- Job: one half of a clamp that grips a flat ribbon cable, so that the cable's moving loop doesn't pull on its plugs. A wafer aligner has two such clamps, each with one half below the ribbon and one above.
- The ribbon has 16 cores at 1.27 mm pitch, is 20.3 mm wide and 0.9 mm thick, and carries 24 V and motor current.
- Measured from the ribbon's middle, each clamp stands on two standoffs at ±13.5 mm across the ribbon. They are 5 mm across flats, with M3 threads 8 mm deep in their tops.
- At one clamp the slide's carriage passes 20 mm from the ribbon's middle.
- One end of the loop moves 30 mm at 30 mm/s. The pull on the clamp is only the loop's weight and stiffness.
- 15 to 35 °C, clean air.
- 1200 a year.

The grip must be firm but must not crush the cores, however hard the technician turns the screws. Each jaw therefore has a groove 0.4 mm deep. When two jaws meet face to face, the ribbon has 0.8 mm of room and is squeezed by 0.1 mm. Further tightening only presses jaw on jaw.

The groove is 21 mm wide, which leaves 0.7 mm of play for the ribbon. The jaw is symmetrical, so one shape serves above and below.

Acetal doesn't conduct, so a worn core can't short through the clamp. The jaws are milled, as the shape is a plain block with one shallow groove and two holes.

At 34 mm long, the jaw ends 3 mm short of the passing carriage. The 3.4 mm holes keep 1.3 mm of wall to the groove and 1.8 mm to the ends. Two jaws of 3 mm let a 12 mm screw reach 6 mm into the standoff.

CAD program (CadQuery, mm):

```python
"""Ribbon clamp. One jaw; the two of a pair meet on z = 0 and squeeze the ribbon between their grooves."""

import cadquery as cq

CLEARANCE = {2.5: 2.9, 3: 3.4, 4: 4.5, 5: 5.5}
RIBBON_CLAMP = (34, 10, 3)
RIBBON_GROOVE = (21, 0.4)
RIBBON_SCREW_X = 13.5

jaw = (
    cq.Workplane("XY")
    .box(*RIBBON_CLAMP, centered=(True, True, False))
    .cut(
        cq.Workplane("XY").box(
            RIBBON_GROOVE[0], RIBBON_CLAMP[1], RIBBON_GROOVE[1], centered=(True, True, False)
        )
    )
    .faces(">Z")
    .workplane(origin=(0, 0, 0))
    .pushPoints([(-RIBBON_SCREW_X, 0), (RIBBON_SCREW_X, 0)])
    .hole(CLEARANCE[3])
)

result = jaw
```
